A steered wheel's angle is read by a sensor that hangs over a magnet on the steering axis. The sensor needs a fixed holder; 48 a year.

Datum: the steering axis, with 0° towards the middle of the steering gear's toothed sector.
- Two M6 threaded posts stand at 80 mm radius, at +120° and -120°. The sector sweeps the remaining side, below the holder.
- The sensor is Ø44 × 14 mm, 60 g, and hangs under the holder, centred on the axis. Two M4 screws enter it from above at 16 mm radius, at ±90°.
- The posts' tops lie 16 mm above the magnet, which leaves a 2 mm air gap.
- Vibration from rough floors; some grease.

The air gap is set by the posts' height less the sensor's 14 mm, so the holder must be flat and needs no bend. I cut it by laser from 3 mm S235 and zinc plate it against damp.

Both posts stand on one side of the axis, so the sensor overhangs them: the line between the posts passes 40 mm from it. I therefore fill the whole area between posts and sensor instead of cutting two thin arms. With 60 g at 40 mm the static moment is only 0.024 Nm, and the broad plate resists shaking.

A Ø52 head backs the sensor with a 4 mm margin. Round Ø20 ends surround the post holes. The clearance holes are Ø6.6 and Ø4.5, which leaves a little room to centre the sensor.

The model, in build123d:

```python
"""Encoder plate. Z is the steering axis, and the sensor hangs under z = 0. The brief's 0° lies at GEAR_ANGLE from +X."""

import math
from build123d import *

CUT = Mode.SUBTRACT
CLEAR = {3: 3.4, 4: 4.5, 5: 5.5, 6: 6.6, 8: 9, 10: 11, 12: 13.5, 16: 17.5, 20: 22}  # ISO 273
SHEET = 3
CAP_PCD = 160
GEAR_ANGLE = 118
SENSOR_D = 44
SENSOR_SCREW = 16


def polar(r, angle):
    return r * math.cos(math.radians(angle)), r * math.sin(math.radians(angle))


def ring(d, count, start=0):
    return [polar(d / 2, start + 360 * k / count) for k in range(count)]


def holes(points, d):
    with Locations(*points):
        Circle(d / 2, mode=CUT)


STANDOFFS = ring(CAP_PCD, 3, GEAR_ANGLE)[1:]
SENSOR_SCREWS = ring(2 * SENSOR_SCREW, 2, GEAR_ANGLE + 90)

with BuildPart() as plate:
    with BuildSketch():
        Circle(SENSOR_D / 2 + 4)
        with Locations(*STANDOFFS):
            Circle(10)
        Polygon(polar(SENSOR_D / 2, GEAR_ANGLE + 45), *STANDOFFS, polar(SENSOR_D / 2, GEAR_ANGLE - 45), align=None)
        holes(STANDOFFS, CLEAR[6])
        holes(SENSOR_SCREWS, CLEAR[4])
    extrude(amount=SHEET)

result = plate.part
```
